A robot's wrist turns in a fork that bears it on one side only; the other side needs a cover over the turning part's plug and cable, 16,000 a year. From the centre of the floor of the 1 mm deep recess in the fork's round end face (x along the arm, y along the turning axis, which crosses at x = 38), the cover sits on a flat of the fork's disc at y = 22.6, which ends at x = 7 and has M2.5 threads, 5 mm deep, at x = 3, z = ±10. The part turning below reaches y = 22, the fork's opposite cheek is 20 mm in radius at its tip and bulges to y = −30, and the cover's free end must take a 50 N knock.

Only 0.6 mm separates this cover from the turning part, and it is held at one end, so it has to be stiff. I have it investment cast in A356, which also gives it the fork's curved skin, so disc and both cheeks look like one body.

The cover runs from the disc to a round tip at x = 58 and bulges to y = 31. Its underside is one flat face at y = 22.6. A pocket 38 × 24 mm and 3.5 deep takes out about 8 g, which matters at the end of an arm.

Two M2.5 screws, sunk in pockets with 2 mm of metal under their heads, hold it. The only machining is their holes. A 50 N knock at the tip levers about the disc's edge, 4 mm from the screws: 50 × 51/4/2 = 320 N each, or 94 MPa in the screw.

CAD program (CadQuery, mm):

```python
"""Wrist cheek."""

import math
import cadquery as cq

BOTH = (1, -1)
ROUND = 0.42  # the fullness of an elliptic section; 0.9 is nearly square


def curve(poles):
    """A closed smooth line inside a polygon of poles."""
    n = len(poles)
    points = [(poles[i % n] + poles[(i + 1) % n] * 4 + poles[(i + 2) % n]) * (1 / 6) for i in range(n + 1)]
    tangent = (poles[2] - poles[0]) * 0.5
    edge = cq.Edge.makeSpline(points, tangents=[tangent, tangent], parameters=[float(i) for i in range(n + 1)], scale=False)
    return cq.Wire.assembleEdges([edge])


def eased(rows, count):
    """Rows on curves that pass through the given ones and never overshoot them, closer where the outline turns."""
    gap = lambda p, q: math.hypot(q[0] - p[0], max(abs(v - u) for u, v in zip(p[1:], q[1:])))
    steps = [gap(p, q) for p, q in zip(rows, rows[1:])]
    rates = [[(v - u) / h for u, v in zip(p, q)] for p, q, h in zip(rows, rows[1:], steps)]
    slopes = [rates[0], *([2 * u * v / (u + v) if u * v > 0 else 0 for u, v in zip(p, q)] for p, q in zip(rates, rates[1:])), rates[-1]]
    marks = [0]
    for h in steps:
        marks.append(marks[-1] + h ** 0.6)
    out = []
    for i in range(count):
        s = marks[-1] * i / (count - 1)
        k = min(sum(m <= s for m in marks), len(steps)) - 1
        t, h = (s - marks[k]) / (marks[k + 1] - marks[k]), steps[k]
        out.append([(1 + 2 * t) * (1 - t) ** 2 * u + t * (1 - t) ** 2 * h * p + t * t * (3 - 2 * t) * v + t * t * (t - 1) * h * q
                    for u, v, p, q in zip(rows[k], rows[k + 1], slopes[k], slopes[k + 1])])
    return out


def oval(a0, a1, b0, b1, full=ROUND):
    """The poles of a section; full may differ at its two ends: (at a0, at a1)."""
    a, b, wide, high = (a0 + a1) / 2, (b0 + b1) / 2, (a1 - a0) / 2, (b1 - b0) / 2
    p, q = full if isinstance(full, tuple) else (full, full)
    unit = [(-p, -1), (0, -1), (q, -1), (1, -q), (1, 0), (1, q), (q, 1), (0, 1), (-p, 1), (-1, p), (-1, 0), (-1, -p)]
    return [(a + wide * u, b + high * v) for u, v in unit[-2:] + unit[:-2]]


def hull(rows):
    """A smooth solid along X through rows (x, y0, y1, z0, z1, fullness)."""
    sections = eased([[r[0], *(v for pole in oval(*r[1:]) for v in pole)] for r in rows], 2 * len(rows))
    return cq.Solid.makeLoft([curve([cq.Vector(r[0], y, z) for y, z in zip(r[1::2], r[2::2])]) for r in sections])


SCREW_CLEAR, SCREW_POCKET = 2.9, 5.2  # M2.5

PILOT = 1  # the end face of fork and cover lies this far behind x = 0
WRIST_REACH = 38
WRIST_DISC_TOP, CHEEK_RADIUS = 7, 20
CHEEK_COVER_Y, CHEEK_SCREWS = 22.6, [(3, s * 10) for s in BOTH]
WRIST_FORK_ROWS = [(-PILOT, -28.4, 28.4, -28.4, 28.4, ROUND), (3, -29.4, 29.6, -29.4, 29.4, 0.44), (12, -30, 30.8, -29.6, 29.6, (0.46, 0.56)),
                   (28, -30, 31, -29, 29, (0.48, 0.62)), (42, -29.6, 30.6, -28, 28, (0.5, 0.64)), (52, -27.6, 29, -26, 26, (0.5, 0.62)),
                   (59, -22.5, 24.6, -22, 22, (0.5, 0.6))]


def cheek_plane(height=0):
    """The XZ plane at a height above the cover; extrude by a negative amount to go outward."""
    return cq.Workplane("XZ", origin=(0, CHEEK_COVER_Y + height, 0))


def cheek_outline():
    """Seen along the pitch axis: a round tip, and flanks that sweep out into the disc."""
    half = [(-5, 35), (WRIST_DISC_TOP, 35), (WRIST_DISC_TOP, CHEEK_RADIUS + 0.5), (WRIST_REACH + CHEEK_RADIUS, CHEEK_RADIUS - 0.3)]
    return half + [(x, -z) for x, z in half[::-1]]


blank = (
    cheek_plane()
    .polyline(cheek_outline())
    .close()
    .extrude(-25)
    .edges("|Y and >X")
    .fillet(CHEEK_RADIUS - 1)
    .edges(cq.selectors.BoxSelector((WRIST_DISC_TOP - 1, 0, -CHEEK_RADIUS - 1), (WRIST_DISC_TOP + 1, 100, CHEEK_RADIUS + 1)))
    .fillet(6)
    .intersect(cq.Workplane(obj=hull(WRIST_FORK_ROWS)))
)

room = cheek_plane().center(WRIST_REACH / 2 + 11, 0).rect(WRIST_REACH, 24).extrude(-3.5).edges("|Y").fillet(8)
pockets = cheek_plane(2).pushPoints(CHEEK_SCREWS).circle(SCREW_POCKET / 2).extrude(-25)
holes = cheek_plane().pushPoints(CHEEK_SCREWS).circle(SCREW_CLEAR / 2).extrude(-2)

result = blank.cut(room).cut(pockets).cut(holes)
```
